- Covers the opening where a power cable enters a motor, seals it to IP54 and holds the cable.
- Datum: the bell's flat seat, 38 mm wide and 20 mm long. Room above it: 21 mm.
- Seat: a 16 x 10 mm window, 2 mm behind the middle; M3 threads 4 mm deep at ±13.5 mm.
- Gasket: 1.5 mm thick, to be squeezed to 1.2 mm.
- Cable: 7.5 mm across, leaving forward, its axis 7.4 mm above the seat. A hexagonal metal ring sits on it, 9 mm across flats, 10.2 mm across corners, 5 mm long.
- Rubber grommet on the cable: flange 12 mm wide and 2 mm thick, to be squeezed by 20%; neck 9.4 mm wide.
- Cable loads: 100 N pull, also push and twist. The cable is already wired when the hood goes on.
- 10,000 a year.

The ring is fixed on the cable and has to be held both ways, so everything in the hood opens downward: a 9 mm notch in the front wall and a pocket for the ring. That also lets it mould in two plates, with 1 degree of draft. I use glass-filled PA6 for stiff ribs.

The pocket is 9.2 mm wide and 5.2 mm long, 0.1 mm larger than the ring on each side. Its front ribs take the pull and press the grommet's flange to 1.6 mm. The rear ribs take a push, and the flanks hold the hexagon against twist.

Height follows from the ring: axis 6.2 mm above the rim, 5.1 mm to the ring's corner and a 1.6 mm wall make 12.9 mm, so the hood is 13 mm high. The sides slope from 35 to 21 mm.

Two feet, 1.2 mm long, stand on the seat, so the screws can't overpress the gasket. The screw seats lie 3.6 mm above the rim. An M3 x 8 then enters 3.2 mm and doesn't bottom.

CAD program (CadQuery, mm):

```python
"""Cable hood. z = 0 is its rim, 1.2 above the bell's seat; y = 0 is the middle of the seat's length, and the cable leaves toward -y."""

import math
import cadquery as cq

HOOD_W, HOOD_TOP, HOOD_H, HOOD_SKIRT, HOOD_L = 35, 21, 13, 2, 19
HOOD_WALL = 1.6
HOOD_SCREW_X, HOOD_SEAT, SCALLOP_D = 13.5, 3.6, 6.2
CABLE_D, CABLE_H = 7.5, 6.2
GASKET_GAP = 1.2
HOOD_FOOT_D = 5.2
NOTCH_W = 9  # in the hood's front wall, open below and filled by the grommet
GROMMET_L = 2
GROMMET_SQUEEZE = 0.4
HOOD_RIB, CRIMP_PLAY = 1.2, 0.1
CRIMP_AF = 9
CRIMP_L = 5
M3_HOLE = 3.4


def tan(angle):
    return math.tan(math.radians(angle))


def hood_body(inset):
    """The hood's outside, or with an inset the room in it."""
    slope = math.atan2(HOOD_H - HOOD_SKIRT, (HOOD_W - HOOD_TOP) / 2)
    shift = inset * math.tan(slope / 2)
    knee = (HOOD_W / 2 - inset, HOOD_SKIRT - inset * math.tan(math.pi / 4 - slope / 2))
    side = [(knee[0] + 0.05, 0), knee, (HOOD_TOP / 2 - shift, HOOD_H - inset)]
    foot = HOOD_L / 2 - inset
    head = foot - HOOD_H * tan(1)
    drafted = (
        cq.Workplane("YZ")
        .polyline([(-foot, 0), (foot, 0), (head, HOOD_H), (-head, HOOD_H)])
        .close()
        .extrude(HOOD_W, both=True)
    )
    body = (
        cq.Workplane("XZ")
        .polyline(side + [(-x, z) for x, z in reversed(side)])
        .close()
        .extrude(HOOD_L, both=True)
        .intersect(drafted)
    )
    if not inset:
        body = body.edges("not <Z").fillet(0.6)
    return body


HOOD_SCREWS = [(side * HOOD_SCREW_X, 0) for side in (-1, 1)]
GROMMET_Y = HOOD_WALL + CABLE_H * tan(1) - GROMMET_SQUEEZE / 2 - HOOD_L / 2
HOOD_RIB_Y = GROMMET_Y + GROMMET_L - GROMMET_SQUEEZE / 2
CRIMP_Y = HOOD_RIB_Y + HOOD_RIB + CRIMP_PLAY


def arch(plane, width):
    """An opening round the cable, with a round top, which widens by its draft to the hood's rim."""
    foot = width / 2 + CABLE_H * tan(1)
    return (
        plane.moveTo(-foot, 0)
        .lineTo(foot, 0)
        .lineTo(width / 2, CABLE_H)
        .threePointArc((0, CABLE_H + width / 2), (-width / 2, CABLE_H))
        .close()
    )


def hood_notch():
    return arch(cq.Workplane("XZ", origin=(0, -HOOD_L / 2, 0)), NOTCH_W).extrude(-HOOD_WALL - 1)


def cable_cradle():
    """A pocket for the crimp ring: its front ribs take the cable's pull and squeeze the grommet, its rear ribs take a push, and its flanks the twist."""
    lean, middle = (HOOD_H - CABLE_H) * tan(1), CRIMP_Y + CRIMP_L / 2
    width, length = CRIMP_AF + 2 * CRIMP_PLAY, CRIMP_L + 2 * CRIMP_PLAY
    walls = (
        cq.Workplane("XY", origin=(0, middle, HOOD_H))
        .rect(width + 2 * (HOOD_RIB + 0.2 + lean), length + 2 * (HOOD_RIB + lean))
        .extrude(-HOOD_H, taper=1)
    )
    rear = (
        cq.Workplane("XY", origin=(0, middle + (length + HOOD_RIB) / 2, HOOD_H))
        .rect(2 * HOOD_SCREW_X, HOOD_RIB + 2 * lean)
        .extrude(-HOOD_H, taper=1)
    )
    pocket = (
        cq.Workplane("XY", origin=(0, middle, 0))
        .rect(width + 2 * CABLE_H * tan(1), length + 2 * CABLE_H * tan(1))
        .extrude(HOOD_H, taper=1)
    )
    cable = arch(cq.Workplane("XZ"), CABLE_D).extrude(HOOD_L, both=True)
    return walls.union(rear).cut(pocket).cut(cable)


def side_slots(width, depth):
    """A slot over each screw, open to the hood's side, which narrows by its draft from the hood's top down."""
    return (
        cq.Workplane("XY", origin=(0, 0, HOOD_H))
        .pushPoints([(-HOOD_SCREW_X - 3, 0), (HOOD_SCREW_X + 3, 0)])
        .slot2D(6 + width, width)
        .extrude(-depth, taper=1)
    )


scallops = side_slots(SCALLOP_D + 2 * (HOOD_H - HOOD_SEAT) * tan(1), HOOD_H - HOOD_SEAT)
bosses = side_slots(SCALLOP_D + 2 * HOOD_WALL - 0.6, HOOD_H)
room = hood_body(HOOD_WALL).cut(bosses).cut(cable_cradle())

feet = cq.Workplane("XY").pushPoints(HOOD_SCREWS).circle(HOOD_FOOT_D / 2).extrude(-GASKET_GAP)
screw_holes = (
    cq.Workplane("XY", origin=(0, 0, -GASKET_GAP))
    .pushPoints(HOOD_SCREWS)
    .circle(M3_HOLE / 2)
    .extrude(GASKET_GAP + HOOD_SEAT)
)
hood = hood_body(0).cut(room).cut(scallops).union(feet).cut(screw_holes).cut(hood_notch())

result = hood
```
